Rain must not creep in under the lid of an outdoor control box, and this part closes that joint.

- Box rim: a rectangle of 342.8 × 391.6 outside, of 2 mm sheet standing on edge.
- Lid: of 2 mm sheet. Once its side screws are in, its flat underside is 4 mm higher than the rim. On the three sides with skirts, the bend into the skirt lies over the rim; its inside radius is 2 mm.
- The lid's skirts pass 0.2 mm outside the rim on three sides, so nothing may stick out there.
- The lid comes off upward for service, and the seal should stay with it.
- Sun, cold and damp; no pressure.
- One a box, 150 boxes a year.

Only the side screws hold the lid, and they can't press it down hard, so the seal has to be soft. Closed-cell EPDM foam is, and it doesn't soak up water. At 6 mm thick it is squeezed to 4 under the flat of the lid, by a third, which also takes up small waves in the sheet. Under the bends the room shrinks to 2.9 mm at the rim's outer edge, so there the foam is squeezed by about half. That is only a narrow strip, and soft foam gives way to it.

It is one closed frame, cut from sheet on a steel-rule die, so no corner has a joint to leak. The outside matches the rim at 342.8 × 391.6 and keeps clear of the skirts.

The frame is 12 mm wide, far more than the 2 mm edge that presses into it. That width gives the glue a good hold on the lid and keeps the frame in shape while it is laid.

CAD program (CadQuery, mm):

```python
"""Lid gasket."""

import cadquery as cq

FOAM_T = 6
SHEET_T = 2
BOX_X0 = -125
BOX_X1 = 220
BOX_W = 396
LID_GAP = 0.2
GASKET_W = 12
BASE_L = BOX_X1 - BOX_X0 - SHEET_T - LID_GAP
BASE_W = BOX_W - 2 * (SHEET_T + LID_GAP)
SOFT_CORNER = 4
GASKET = ((BASE_L, BASE_W, 1), (BASE_L - 2 * GASKET_W, BASE_W - 2 * GASKET_W, SOFT_CORNER))  # outside and inside


def rounded_plate(length, width, radius):
    return cq.Workplane("XY").rect(length, width).extrude(FOAM_T).edges("|Z").fillet(radius)


result = rounded_plate(*GASKET[0]).cut(rounded_plate(*GASKET[1]))
```
